Requirements for the hanger that holds a spray nozzle below a drone's arm. Datum: the arm's underside, z down, x outwards.

- Top: starts at z = 4 and is bonded over a round spigot, 15.7 mm across, that reaches down to z = 24.
- Bottom: ends at z = 160 in the holder's cup, 20.3 mm inside and 14 mm deep, also bonded.
- A 6 mm hose comes from the hub side, sloping down at about 39 degrees, and must run to the nozzle inside the hanger. It enters at z = 56.
- Sideways knock of 50 N at the nozzle's tip, z = 244.
- Light, since it hangs at the arm's end; wet with spray and fertiliser.
- 1,200 a year.

With round fittings at both ends and a hose inside, a plain tube is enough. Phenolic laminate is light, does not corrode and takes glue; it is sawn to 156 mm and drilled twice.

The outside is 20 mm, which leaves 0.15 mm of glue all round in the cup. The 2 mm wall gives a 16 mm bore, with the same glue gap on the spigot and room for the hose to turn downwards.

The hose hole faces the hub. A 6 mm hose at that slope needs 7.7 mm of height, plus 1.6 mm to pass the wall, so the hole is 10 mm. It starts 27 mm below the spigot.

Spray runs down the hose into the hole, and the nozzle closes the cup below. Without a drain, about 17 ml could stand between them on laminate and glue, and a drain above the cup would still leave 2 ml. So the tube has a 3 mm drain hole at z = 158, inside the cup, on the hub side. The holder's designer is asked for a 3.5 mm hole to match in the cup's wall, 2 mm above its floor, made before the holder is anodised. The tube's drain is drilled through that hole once the two are bonded, since only 0.5 mm of laminate is left below it.

The hose hole is the weak section. The knock bends it with 50 x 188 = 9.4 N m. With the hole on the stretched side, the stress at its edge is about 37 MPa before any notch effect, so a test should confirm it.

CAD program (FreeCAD, mm):

```python
"""Nozzle rod. z = 0 is the arm's underside, but z points up here, so the brief's depths are negative."""

import FreeCAD as App
import Part
from FreeCAD import Vector

HEAD_T = 4
ROD_D, ROD_WALL, ROD_L, ROD_PORT, ROD_PORT_D = 20, 2, 156, 56, 10
ROD_DRAIN, ROD_DRAIN_D = 158, 3


def rod(start, way, d, length):
    """A round bar or hole from a point, along a direction."""
    return Part.makeCylinder(d / 2, length, Vector(*start), Vector(*way))


def make_tube(d, wall, start, end):
    outer = rod((0, 0, start), (0, 0, 1), d, end - start)
    bore = rod((0, 0, start), (0, 0, 1), d - 2 * wall, end - start)
    return outer.cut(bore)


tube = make_tube(ROD_D, ROD_WALL, -HEAD_T - ROD_L, -HEAD_T)
tube = tube.cut(rod((0, 0, -ROD_PORT), (-1, 0, 0), ROD_PORT_D, ROD_D))  # the hose enters here
tube = tube.cut(rod((0, 0, -ROD_DRAIN), (-1, 0, 0), ROD_DRAIN_D, ROD_D))  # drain, drilled through the cup's hole after bonding

result = tube
Part.show(result)
```
